- Houses the mains connection on the side of a motor, 230 or 400 V, IP55.
- Datum: the plane where it seats on the motor, 60 mm from the shaft's axis. Heights are from the box's centre, depths outward.
- Motor: four earthed 8 mm posts on 52 x 48 mm for M4 screws, with a 1.5 mm gasket round them. An 8 mm earth post at height 24 reaches 8 mm in. Leads enter through 38 x 14 mm at height -24. Cooling fins begin at height 38.5.
- Terminal board: 64 x 26 x 8 mm, centred at height -5, base at depth 9; two M4 screws 55 mm apart. Its studs end 24.5 mm above its base.
- Cables: an M20 x 1.5 entry on the left and on the right. A gland's thread may reach 15 mm in and must clear the board.
- Lid: four M4 x 16 screws on 68 x 65 mm, which enter 7 mm.
- Nothing may lie over 125 mm from the axis.
- 10,000 a year.

The box must earth itself, keep splashes out and leave room to wire six studs. Die-cast A380 gives a conducting shell with 3 mm walls, and its posts and lead openings come from the die.

The depth is 34 mm. The studs end at 9 + 24.5 = 33.5 mm, so they stay just below the rim. The rim is then 94 mm from the shaft's axis, and at its side edges √(125² - 39²) - 94 = 25 mm is left for the lid. The outside is 78 x 75 mm at the rim, 1 mm short of the fins above.

The cable entries are centred 19 mm up. The underside of a 20 mm thread is then at 9 mm, and the board's top edge at 8 mm, so a long gland passes above it. A 3 mm wall would hold only two turns of thread, so the sides are thickened to 6 mm there. Flat 26 mm seats square up the drafted walls for the gland's seal.

Two posts lift the board 6 mm off the floor. The corner bosses are tapped 9 mm deep for the lid's screws.

CAD program (CadQuery, mm):

```python
"""Terminal box."""

from math import radians, tan
import cadquery as cq

PITCHES = {4: 0.7, 5: 0.8, 6: 1, 8: 1.25, 20: 1.5}
CLEAR = {4: 4.5, 5: 5.5, 6: 6.6}
DIE_DRAFT = 1.5
CORE_DRAFT = 3
WALL = 3
BOX_W = 78
BOX_H = 75
BOX_R = 6
BOX_DEEP = 34
LID_INSET = 5
LID_SCREWS = (BOX_W - 2 * LID_INSET, BOX_H - 2 * LID_INSET, 2, 2)
ENTRY_UP, ENTRY_OUT, ENTRY_M, ENTRY_SEAT, ENTRY_FACE, ENTRY_WALL, ENTRY_DEEP = 19, 15, 20, 26, 38.2, 6, 10  # M20 x 1.5, EN 60423
BOX_SCREWS = (52, 48, 2, 2)
BOARD_UP = -5
BOARD_SCREWS = 55
POST_H = 9
EARTH_UP = 24
WINDOW_W = 38
WINDOW_H = 14
WINDOW_UP = -24
POST_D = 8
POSTS = [(-BOARD_SCREWS / 2, BOARD_UP), (BOARD_SCREWS / 2, BOARD_UP)]


def turned(*outline):
    """A body of revolution from its (radius, height) corners."""
    return cq.Workplane("XZ").polyline(outline).close().revolve(360, (0, 0, 0), (0, 1, 0)).val()


def boss(d, height, draft=DIE_DRAFT):
    """A drafted round boss on z = 0, d across at its tip; a negative height hangs down."""
    return turned((0, 0), (d / 2 + abs(height) * radians(draft), 0), (d / 2, height), (0, height))


def tapped(m, depth):
    """The room of a blind tapped hole under z = 0, drilled three pitches deeper."""
    core, floor = (m - PITCHES[m]) / 2, -depth - 3 * PITCHES[m]
    return turned((0, 0), (m / 2, 0), (m / 2, -depth), (core, -depth), (core, floor), (0, floor - 0.6 * core))


def rounded(width, height, radius):
    return cq.Sketch().rect(width, height).vertices().fillet(radius).reset()


def box_mouth(corner):
    """The inside of the terminal box, less the bosses of the lid's screws and the pads for the glands' threads."""
    pad_y = ENTRY_UP - ENTRY_M / 2 - 2 + BOX_H / 2
    mouth = (
        cq.Sketch()
        .rect(BOX_W - 2 * WALL, BOX_H - 2 * WALL)
        .rarray(*LID_SCREWS)
        .circle(corner, mode="s")
        .reset()
        .push([(-BOX_W / 2, pad_y), (BOX_W / 2, pad_y)])
        .rect(2 * ENTRY_WALL, BOX_H, mode="s")
        .reset()
        .clean()
    )
    outline = mouth.faces().val().outerWire()
    return outline.offset2D(-2)[0].offset2D(2)[0]


box = (
    cq.Workplane("XY", origin=(0, 0, BOX_DEEP))
    .workplane(invert=True)
    .placeSketch(rounded(BOX_W, BOX_H, BOX_R))
    .extrude(BOX_DEEP, taper=1)
)

# the drafted inside, from the floor up to the rim
rim = box_mouth(3.8)
floor = rim.offset2D(-(BOX_DEEP - WALL) * tan(radians(DIE_DRAFT)), "intersection")[0]
inside = cq.Solid.makeLoft(
    [floor.moved(cq.Location((0, 0, WALL))), rim.moved(cq.Location((0, 0, BOX_DEEP)))]
)
box = box.cut(cq.Workplane(obj=inside))

post = boss(POST_D, POST_H)
box = box.union(cq.Workplane("XY").pushPoints(POSTS).eachpoint(lambda loc: post.moved(loc), True))
box = box.faces("|Z").filter(lambda f: abs(f.Center().z - WALL) < 0.01).edges().fillet(0.7)

screw_hole = boss(CLEAR[4], WALL, CORE_DRAFT)
box = box.cut(cq.Workplane("XY").rarray(*BOX_SCREWS).eachpoint(lambda loc: screw_hole.moved(loc), True))
box = box.cut(cq.Workplane(obj=boss(POST_D + 2, WALL, CORE_DRAFT)).translate((0, EARTH_UP, 0)))

lead_window = (
    cq.Workplane("XY", origin=(0, WINDOW_UP, 0))
    .placeSketch(rounded(WINDOW_W, WINDOW_H, 4))
    .extrude(WALL, taper=5)
)
box = box.cut(lead_window)

for side in (-1, 1):
    entry = cq.Workplane("YZ", origin=(side * ENTRY_FACE, ENTRY_UP, ENTRY_OUT))
    box = box.cut(entry.circle(ENTRY_M / 2).extrude(-side * ENTRY_DEEP))
    box = box.cut(entry.circle(ENTRY_SEAT / 2).extrude(side * 2))

box = box.cut(cq.Workplane("XY").pushPoints(POSTS).circle(4 / 2).extrude(POST_H))  # M4

lid_thread = tapped(4, 9)
box = box.cut(
    cq.Workplane("XY", origin=(0, 0, BOX_DEEP))
    .rarray(*LID_SCREWS)
    .eachpoint(lambda loc: lid_thread.moved(loc), True)
)

result = box
```
